Design the side plate of a shuttle's end housing. Points are (distance from the shuttle's middle, height above rail), in mm.

It joins an inner wall at 297, an end frame at 554.5 that reaches up to 288, a floor at height 28 and a top bar at 317.5. A lid's shoulder passes over it, with inside radius 95.5 about (483, 232).

- Wheel bearing housing: 67.97 spigot at (390, 85), four M6 on an 82 circle, at 45° to the vertical; 1.2 kN, 23 outside the plate.
- Guide roller block: M6 at (527, 86), (505, 86), (505, 61).
- Bulkhead, 1.2 kN: M6 screws passing through at (474, 195), (474, 235), (474, 275); 6 mm dowels at (474, 215), (474, 168.8).
- Cover posts, M4: (317, 284), (458, 284), (395, 184), (489, 108), (310, 148), (547, 40), (317, 298), (458, 298).
- Switch bracket, M4: (393, 309), (429, 309).
- Sensor, M3: (310, 183), (324, 183).

Cables must pass through above the wheel. Yearly need: 1,200.

The plate ties four neighbours together and locates a wheel, so it should weld easily and need only one accurate feature beforehand. I choose S235, 6 mm thick, laser-cut.

The 68 mm axle seat is bored while the plate is loose, because a laser edge is no fit for a spigot. The welding jig can then hold the plate by that seat. Threads and dowel holes follow after welding, so weld distortion doesn't move them.

Six millimetres gives the M6 screws one diameter of thread. If one dowel bears the whole 1.2 kN of the bulkhead, the pressure is 1,200 / (6 × 6) = 33 MPa.

The top edge falls from 317.5 to 288 over the last 50 mm; a square corner would pierce the lid's shoulder. Two windows, 125 × 74 and 47 × 132 mm, let cables through and save weight. They lie either side of the bulkhead's row of screws and leave that strip whole. Their corners have a radius of 15 mm.

The part in build123d (millimetres):

```python
"""Cheek."""

import math
from build123d import *

END_Y = 560  # end face
BAY_Y = 293  # bay face of the inner wall
SKIN = 1.5
BOTTOM_Z = 25
LID_Z = 329
SKIRT_SCREWS = [(317, 298), (458, 298)]
SIDE_SCREWS = [(317, 284), (458, 284), (395, 184), (489, 108), (310, 148), (547, 40)]
SWITCH_Y = 411
CLEAR = {2: 2.4, 3: 3.4, 4: 4.5, 5: 5.5, 6: 6.6, 8: 9}
WALL_T, CHEEK_T, FLOOR_T, FRAME_T = 4, 6, 3, 4
WALL_Y = BAY_Y + WALL_T
FRAME_Y = END_Y - SKIN - FRAME_T
FLOOR_Z = BOTTOM_Z + FLOOR_T
TOP_Z = LID_Z - SKIN
BAR_T = 10
FRAME_TOP_Z = 288
DOWEL_D = 6
WHEEL_D = 170
AXLE_Y, AXLE_Z = 390, WHEEL_D / 2
HOUSING_D = 68
HOUSING_PCD = 82
SNUG = 0.02
BLOCK_SCREWS = [(527, 86), (505, 86), (505, 61)]
BULKHEAD_Y, BULKHEAD_T, BULKHEAD_BOLTS_Z = 468, 12, (195, 235, 275)
BULKHEAD_END_Z = (172, 298)
BULKHEAD_DOWEL_Z = 215
SIDE_LASER_AT = (317, 183)
SIDE_LASER_HOLES = 14
BRACKET_SCREWS = [(SWITCH_Y - 18, 309), (SWITCH_Y + 18, 309)]
CUT = Mode.SUBTRACT


def span(x0, x1, y0, y1, radius=0, mode=Mode.ADD):
    with Locations(((x0 + x1) / 2, (y0 + y1) / 2)):
        if radius:
            RectangleRounded(x1 - x0, y1 - y0, radius, mode=mode)
        else:
            Rectangle(x1 - x0, y1 - y0, mode=mode)


def holes(points, d):
    with Locations(*points):
        Circle(d / 2, mode=CUT)


def grid(centre, across, up):
    return list(dict.fromkeys((centre[0] + i * across / 2, centre[1] + k * up / 2) for i in (-1, 1) for k in (-1, 1)))


def ring(centre, d, count=4, start=45):
    turns = [math.radians(start + k * 360 / count) for k in range(count)]
    return [(centre[0] + d / 2 * math.cos(a), centre[1] + d / 2 * math.sin(a)) for a in turns]


BULKHEAD_BOLTS = [(BULKHEAD_Y + BULKHEAD_T / 2, z) for z in BULKHEAD_BOLTS_Z]
BULKHEAD_DOWEL, BULKHEAD_REST = ((BULKHEAD_Y + BULKHEAD_T / 2, z) for z in (BULKHEAD_DOWEL_Z, BULKHEAD_END_Z[0] - DOWEL_D / 2 - 0.2))
SIDE_LASER_SCREWS = grid(SIDE_LASER_AT, SIDE_LASER_HOLES, 0)

top = TOP_Z - BAR_T
with BuildPart() as cheek:
    with BuildSketch():
        Polygon((WALL_Y, FLOOR_Z), (FRAME_Y, FLOOR_Z), (FRAME_Y, FRAME_TOP_Z), (FRAME_Y - 50, top), (WALL_Y, top), align=None)
        span(325, 450, 198, 272, 15, CUT)
        span(488, 535, 140, 272, 15, CUT)
        holes([(AXLE_Y, AXLE_Z)], HOUSING_D)
        holes(ring((AXLE_Y, AXLE_Z), HOUSING_PCD) + BLOCK_SCREWS, 6)
        holes(SIDE_SCREWS + SKIRT_SCREWS + BRACKET_SCREWS, 4)
        holes(SIDE_LASER_SCREWS, 3)
        holes(BULKHEAD_BOLTS, CLEAR[6])
        holes([BULKHEAD_DOWEL, BULKHEAD_REST], DOWEL_D - SNUG)
    extrude(amount=CHEEK_T)

result = cheek.part
```
